Design the shaft that turns the upper rotor of a coaxial drone, inside the tube of the lower one. Five a year.

Heights are from the foot bearing's lower face, upward:

- lift collar, 2 mm bore, set screw at −2.2 mm
- foot bearing, 2 mm bore, 0 to 2.5 mm
- gear hub, 2 mm bore, set screw at 8.7 mm
- two bronze bushes, 2.03 mm bore, at 11.8 to 15.3 and 92.0 to 95.5 mm; they turn the other way
- rotor head, 2 mm blind bore from 95.7 to 106.2 mm, set screw at 103.7 mm

The set screws are M2 with flat ends, all worked from the same side. Below, the shaft may enter a 4 mm hole in the deck, which runs from −4.3 to −6.3 mm.

It carries 48 mN m at 2,100 rpm, 168 mN m if the rotor jams, and 1.9 N of lift.

Every bore on this shaft is 2 to 2.03 mm, so it is one plain diameter, 1.99 mm, that slides through all of them. It runs directly in bronze bushes, which asks for a hard, smooth surface: hardened shaft steel, faced and chamfered, then ground centreless.

It is 111.3 mm long. The top stops 0.2 mm short of the end of the head's blind bore, and the foot ends inside the deck's hole.

A set screw on a round, hard shaft would slip and raise a burr. So there are three notches, 0.3 mm deep and 3 mm long, all on one side. They are closed at both ends, so a screw that slips under lift stops within 1 mm.

The notches are the weakest sections. Taken as a round bar of 1.69 mm, they see 16 × 168/(π × 1.69³) = 177 MPa if the rotor jams, which hardened steel carries well. Chamfers of 0.2 mm lead the shaft into the bushes.

The part in CadQuery (millimetres):

```python
"""Inner shaft. Its foot is at z = 0, 5.3 mm below the foot bearing's lower face.

INNER_Z, INNER_TOP and INNER_FLATS count from the floor under the drone, where that face is at 79.3.
"""

import cadquery as cq

DECK_Z, DECK_T = 73, 2
DECK_TOP = DECK_Z + DECK_T
HEAD_SCREW_Z = 183
LOWER_GEAR_Z = 82.5
GEAR_SCREW_Z = 5.5
BRIDGE_TOP = 6.8
BRIDGE_T = 1.9
FLANGE_T = 0.6
INNER_D, INNER_Z, INNER_TOP = 1.99, 74, 185.3
FLAT_DEPTH, FLAT_L, END_CHAMFER = 0.3, 3, 0.2
LIFT_L = 3.4
NOSE_L = 0.5
FOOT_BEARING_Z = DECK_TOP + BRIDGE_TOP - BRIDGE_T - FLANGE_T
LIFT_Z = FOOT_BEARING_Z - NOSE_L - LIFT_L
INNER_FLATS = [LIFT_Z + LIFT_L / 2, LOWER_GEAR_Z + GEAR_SCREW_Z, HEAD_SCREW_Z]  # height


def shaft(d, length, flats):
    """A ground shaft with notches for set screws."""
    notches = (
        cq.Workplane("XZ", origin=(0, d / 2 - FLAT_DEPTH, 0))
        .pushPoints([(0, z) for z in flats])
        .rect(2 * d, FLAT_L)
        .extrude(-d)
    )
    return (
        cq.Workplane("XY")
        .circle(d / 2)
        .extrude(length)
        .faces("<Z or >Z")
        .edges()
        .chamfer(END_CHAMFER)
        .cut(notches)
    )


result = shaft(INNER_D, INNER_TOP - INNER_Z, [z - INNER_Z for z in INNER_FLATS])
```
